A carrier's turntable is driven by a pinion at the edge of its lift plate. When the deck rises, a hand can reach the place where pinion and ring gear meet. This part keeps fingers out. The origin is the ring's axis, on top of the plate; sizes in mm.

- Ring gear: 370 over its teeth, at z 3.5 to 29.5.
- Pinion: 60 over its teeth, axis at x -204.1, y 49.2, teeth at z 4 to 28. Neither gear may be touched.
- The steel plate below, 12.7 thick, reaches to x -246 and from y 2 to y 122.
- A screw head under the turning deck passes over this place at z 30.7. The deck's underside is at z 33.5.
- A proximity switch stands in the plate at x -203, y 108. Its nut, 17 across flats, reaches to y 98 and may not be touched.
- It may be leant on by hand. Dry air, some gear grease.
- Yearly number: 300.

The guard has to fill the space round the pinion and taper into the wedges on both sides of the mesh. A solid block does that better than bent sheet, and at 300 a year it can be milled from 31.75 mm 6061 plate without tooling.

Its outline is 94 wide with R12 corners. It follows the plate's end from y 2 to y 96, and stops there, 2 short of the switch's nut. Two arcs are cut into it, R188.5 round the ring and R33.5 round the pinion, each 3.5 mm clear of the teeth. The wall outside the pinion is 8.5. It is thinnest between the screw holes and the pinion's arc: 4.2, and 1.3 at the countersinks' rims. The points of the wedges are rounded to R1.5.

At 28.5 high it stays 2.2 below the passing screw head and stands 0.5 above the pinion. A slot of 5 stays open under the deck, with the pinion's teeth 12 behind the guard's edge, where ISO 13857 asks for 10. Stock plate of 25.4 would need no milling to height, but it would leave a slot of 8.1, for which the teeth would have to lie 80 behind the edge; a finger could reach them. Two countersunk M5x35 screws, 40 to each side of the pinion, hold it down with their heads flush, and reach 6.5 into the steel plate.

The model, in CadQuery:

```python
"""Pinion guard. Shuts the nip between pinion and ring, which the raised deck lays open."""

from math import cos, hypot, radians, sin
import cadquery as cq

CLEAR = {3: 3.4, 4: 4.5, 5: 5.5, 6: 6.6, 8: 9, 10: 11, 12: 13.5, 16: 17.5}
SINK = 2.24  # ISO 10642 head, in thread diameters
MODULE = 2.5
RING_TEETH = 146
PINION_TEETH = 22
PINION_AT = 67.5 * 360 / RING_TEETH  # a tooth gap of the ring
PINION_REACH = MODULE * (RING_TEETH + PINION_TEETH) / 2
EAR = (180, 94, 42)
GUARD_H = 28.5  # leaves a slot of 5 under the deck, too low for a finger to reach the teeth
GUARD_GAP = 3.5
GUARD_SCREW = (-6, 40)
BOTH = (-1, 1)


def polar(r, angle):
    return r * cos(radians(angle)), r * sin(radians(angle))


PINION_XY = polar(PINION_REACH, PINION_AT)
GUARD_HOLES = [(PINION_XY[0] + GUARD_SCREW[0], PINION_XY[1] + side * GUARD_SCREW[1]) for side in BOTH]

pinion_ear = (
    cq.Workplane("XY")
    .center(PINION_XY[0] - EAR[2] + EAR[0] / 2, PINION_XY[1])
    .rect(EAR[0], EAR[1])
    .extrude(GUARD_H)
    .edges("|Z")
    .fillet(12)
)
ring = cq.Workplane("XY").circle(MODULE * (RING_TEETH + 2) / 2 + GUARD_GAP).extrude(GUARD_H)
pinion = (
    cq.Workplane("XY")
    .moveTo(*PINION_XY)
    .circle(MODULE * (PINION_TEETH + 2) / 2 + GUARD_GAP)
    .extrude(GUARD_H)
)

guard = (
    pinion_ear.cut(ring)
    .cut(pinion)
    .edges("|Z")
    .sort(lambda e: hypot(e.Center().x, e.Center().y))[:4]
    .fillet(1.5)
    .faces(">Z")
    .workplane(origin=(0, 0, 0))
    .pushPoints(GUARD_HOLES)
    .cskHole(CLEAR[5], SINK * 5, 90)
)

result = guard
```
